- Covers the live metal where a welding torch joins its shock sensor.
- Datum: the sensor's lower face, 37 mm across and live; down is negative.
- Torch body: 24 diameter, live, from 0 to −21. It then narrows to a neck in 16.5 mm insulating sleeve.
- The collar is slid on from the torch's tip, over a 45° bend of 90 mm radius, and stays put.
- A rubber hood above ends at −2 with a 42 mm mouth, which the collar should fill.
- A metal guard ring, bore 29, sits on the collar from −2 to −17 and must stay dead.
- Heat from the neck, spatter, up to 113 V.
- Yearly need: 300.

Getting past the bend shapes the inside. A 16.8 mm bore along the whole 25.7 mm would jam, because the curve departs from straight by 25.7² / (8 × 90) = 0.9 mm. So only the last 5 mm fits the sleeve, where the curve costs 0.03 mm of the 0.3 mm play. Above it the bore opens to 24.1 mm for the torch body.

At the top a thin flange, 42 mm across, fills the hood's mouth and hides the live 37 mm face. It stops 0.3 mm short of full contact. The lower end reaches 5 mm below the body, over the sleeve, so no live metal shows.

The barrel is 28.9 mm outside. Its 2.4 mm wall insulates the guard ring, which is glued on, as the collar is to the body. Phenolic laminate withstands the warmth without softening, and every surface is round, so it is turned from rod.

CAD program (CadQuery, mm):

```python
"""Neck collar. The sensor's lower face, from which the brief measures, lies at z = -320 here; down is negative."""

import cadquery as cq

SENSOR_UNDER = -320
TORCH_SHOULDER = (24, -341)
NECK_SLEEVE = 16.5
HOOD_END = -322
HOOD_MOUTH = 42
RING_SEAT = 29
COLLAR_END = -346

COLLAR_TOP = SENSOR_UNDER - 0.3

result = (
    cq.Workplane("XY", origin=(0, 0, COLLAR_END))
    .circle((RING_SEAT - 0.1) / 2)
    .extrude(HOOD_END - COLLAR_END)
    .faces("<Z")
    .edges()
    .chamfer(2)
    .faces(">Z")
    .workplane()
    .circle(HOOD_MOUTH / 2)
    .extrude(COLLAR_TOP - HOOD_END)
    .faces(">Z")
    .workplane()
    .cboreHole(NECK_SLEEVE + 0.3, TORCH_SHOULDER[0] + 0.1, COLLAR_TOP - TORCH_SHOULDER[1])
    .faces(">Z")
    .edges(cq.selectors.RadiusNthSelector(0))
    .chamfer(0.5)
)
```
